For a 160 g quadcopter, this propeller turns anticlockwise seen from above and lifts 0.39 N at 6,300 rpm from 3.9 mN m, with bursts to 0.7 N. It sits on a sleeve whose shoulder is the height datum: a spigot 3.6 mm thick at the foot, tapering 0.5° a side, rises 9.9 mm, with a flat 1.45 mm from the axis above 4.2 mm and a hole for a 1.4 mm screw in its end. A cross pin, 1 × 4 mm, sits at 1.7 mm, parallel to the flat, and must be kept in. The next rotor is 128 mm away, and a motor housing beside the shaft reaches 17.4 mm out and 2.6 mm up. It will hit walls and furniture, and users replace it themselves; 200,000 a year.

Because it will hit things, it is moulded in polypropylene, which bends before it breaks. The diameter of 115 mm leaves 13 mm to the next rotor's disc, and a large disc needs the least power for its lift.

There are two blades. The plan width is greatest, 17.7 mm, at 19 mm radius, where the blade stands at 25°; it flattens to 13° near the tip, where the air is met faster. The section is a cambered aerofoil, from 1.55 mm thick at the root to 1.0 mm at the tip, with round edges 0.72 mm thick that fill in the mould and are kinder to fingers.

The blades sit high on a long hub and pass over the motor housing. The tapered bore has 0.06 mm of play all round. A slot in the hub's foot closes over the cross pin's ends. If the hub slips under its screw, the slot's sides meet the pin after 2.6° of turn and take the torque first, 1 N on each end in hover; the flat touches after 3.7°, and takes over if the slot's sides bruise. The screw's head is sunk in a recess, above a 1.3 mm web.

CAD program (CadQuery, mm):

```python
"""Propeller B. It turns about z; the sleeve's shoulder lies at z = 33.1."""

import math
import cadquery as cq

LEAD_IN = 0.3
SMALL_CLEAR_D = 1.6
SHAFT_TOP = 36.6
SPIGOT_D = 3.6
SPIGOT_FLAT = 1.45
SLEEVE_TOP = 43
CROSS_PIN, CROSS_PIN_Z = (1, 4), 34.8           # diameter and length; height of its axis. The hub keeps it in
PROP_R, HUB_LOW, HUB_TOP, HUB_D, HUB_OVAL = 57.5, 33.2, 47.5, 5.5, (11.6, 7.4)
HUB_WEB, HUB_RECESS, HUB_EDGE = 1.3, 3.5, 0.5
BLADE = [(2.5, 3, 46.6, -2.2, 43, 0.2, 1.6), (8, 5.4, 46.8, -4.7, 41.7, 0.6, 1.4), (13.5, 7.1, 46.9, -8, 39.9, 1.1, 1.3), (19, 7.8, 46.9, -9.9, 38.7, 1.4, 1.2),
         (24.5, 7.7, 46.9, -9.2, 39.2, 1.4, 1.15), (30, 7.1, 46.8, -8.1, 40.3, 1.2, 1.1), (35.5, 6.4, 46.6, -7.1, 41.3, 1, 1.1), (41, 5.7, 46.4, -6.1, 42.3, 0.8, 1.1),
         (46.5, 5, 46.2, -5.1, 43.2, 0.6, 1.05), (52, 4.3, 46, -4.1, 44, 0.45, 1), (57.6, 3.6, 45.8, -3.1, 44.7, 0.3, 0.95)]
BLADE_LEAST, BLADE_EDGE, TIP_R = 0.72, 0.5, 4.4     # the aerofoil thins to the least wall, and runs out in a round edge


def tan(degrees):
    return math.tan(math.radians(degrees))


def block(x0, x1, y0, y1, z0, z1, draft=0.0):
    """A block from z0 up to z1, narrowing by its draft toward z1."""
    inset = (z1 - z0) * tan(draft)
    return (
        cq.Workplane("XY", origin=((x0 + x1) / 2, (y0 + y1) / 2, z0))
        .rect(x1 - x0, y1 - y0)
        .workplane(offset=z1 - z0)
        .rect(x1 - x0 - 2 * inset, y1 - y0 - 2 * inset)
        .loft(ruled=True)
    )


def turned(*profile):
    """A solid of revolution about z through (radius, z) points."""
    return cq.Workplane("XZ").polyline(profile).close().revolve(360, (0, 0, 0), (0, 1, 0))


def pin(d, z0, z1, draft):
    """A boss or core pin of diameter d at z0, narrowing toward z1."""
    return turned((0, z0), (d / 2, z0), (d / 2 - abs(z1 - z0) * tan(draft), z1), (0, z1))


def lead_in(d, z):
    """The chamfer at the mouth of a hole that runs up from z."""
    return turned((0, z), (d / 2 + LEAD_IN, z), (d / 2 - LEAD_IN, z + 2 * LEAD_IN), (0, z + 2 * LEAD_IN))


def blade_section(row, surface):
    """The control points of a blade's section from edge to edge: surface 1 is its back, -1 its face, 0 its mean line. It is thickest ahead of the middle."""
    x, y0, z0, y1, z1, camber, thick = row
    front, rear = cq.Vector(x, y0, z0), cq.Vector(x, y1, z1)
    high = thick * math.hypot(1, (z0 - z1) / (y0 - y1))
    along = (rear - front).normalized() * BLADE_EDGE
    front, rear, least = front + along, rear - along, BLADE_LEAST * high / thick
    mean = [front + (rear - front) * (k / 3) + cq.Vector(0, 0, 4 / 3 * camber * (0 < k < 3)) for k in range(4)]
    return [at + cq.Vector(0, 0, surface * t / 2) for at, t in zip(mean, (least, 1.45 * high, 0.75 * high, least))]


def loft_blade(section):
    return cq.Workplane(obj=cq.Solid.makeLoft([section(row) for row in BLADE]))


def opposite(blade):
    return blade.rotate((0, 0, 0), (0, 0, 1), 180)


def below_blade():
    """All that lies under a blade's mean surface."""
    def section(row):
        a, second, _, c = blade_section(row, 0)
        b = second * 1.5 - a * 0.5
        e = 0.16
        front, rear = (a * (1 - s) ** 2 + b * (2 * s * (1 - s)) + c * s ** 2 for s in (-e, 1 + e))
        middle = (a + c) * (-e * (1 + e)) + b * (1 + 2 * e * (1 + e))
        rim = [rear, cq.Vector(a.x, -25, rear.z), cq.Vector(a.x, -25, 10), cq.Vector(a.x, 25, 10), cq.Vector(a.x, 25, front.z), front]
        return cq.Wire.assembleEdges(
            [cq.Edge.makeBezier([front, middle, rear]), *(cq.Edge.makeLine(p, q) for p, q in zip(rim, rim[1:]))]
        )
    return loft_blade(section)


def spigot(grow, z0):
    """The cone that carries the propeller, with a flat above the shaft's end; grow adds the bore's play."""
    flat = block(SPIGOT_FLAT + grow, 3, -3, 3, SHAFT_TOP + 0.7 + 3 * grow, SLEEVE_TOP + 1, -0.5)
    return pin(SPIGOT_D + 2 * grow, z0, SLEEVE_TOP, 0.5).cut(flat)


def propeller():
    """Turns anticlockwise, seen from above."""
    def edge(one, other):
        def on(side):
            return side[-1] + (side[-1] - side[-2]).normalized() * (4 / 3 * BLADE_EDGE)
        return cq.Edge.makeBezier([one[-1], on(one), on(other), other[-1]])

    def section(row):
        back, face = blade_section(row, 1), blade_section(row, -1)
        return cq.Wire.assembleEdges(
            [cq.Edge.makeBezier(back), edge(back, face), cq.Edge.makeBezier(face[::-1]), edge(face[::-1], back[::-1])]
        )

    below = below_blade()
    boss = (
        cq.Workplane("XY", origin=(0, 0, HUB_TOP - 7))
        .ellipse(HUB_OVAL[0] / 2 + 0.15, HUB_OVAL[1] / 2 + 0.15)
        .workplane(offset=7)
        .ellipse(HUB_OVAL[0] / 2, HUB_OVAL[1] / 2)
        .loft()
        .faces(">Z").edges().fillet(HUB_EDGE)
        .cut(below)     # the plate reaches down to the blades' roots
        .cut(opposite(below))
        .cut(block(-BLADE[0][0], BLADE[0][0], -9, 9, HUB_LOW, HUB_TOP - 1.4))
    )

    plan = (
        cq.Workplane("XY").slot2D(2 * PROP_R, 2 * TIP_R).extrude(HUB_TOP + 2)
        .union(cq.Workplane("XY").rect(2 * (PROP_R - TIP_R - 0.5), 30).extrude(HUB_TOP + 2))
    )
    blade = loft_blade(section).intersect(plan)

    return (
        pin(HUB_D, HUB_LOW, HUB_TOP - 0.5, -0.5)
        .union(boss)
        .union(blade)
        .union(opposite(blade))
        .cut(spigot(0.06, HUB_LOW - 0.1))
        .cut(lead_in(SPIGOT_D, HUB_LOW))
        .cut(block(-CROSS_PIN[0] / 2 - 0.1, CROSS_PIN[0] / 2 + 0.1, -CROSS_PIN[1] / 2 - 0.08, CROSS_PIN[1] / 2 + 0.08, HUB_LOW, CROSS_PIN_Z + CROSS_PIN[0], 0.5))
        .cut(pin(SMALL_CLEAR_D, SLEEVE_TOP - 1, HUB_TOP, 0))
        .cut(pin(HUB_RECESS, SLEEVE_TOP + HUB_WEB, HUB_TOP + 1, -3))
    )


result = propeller()
```
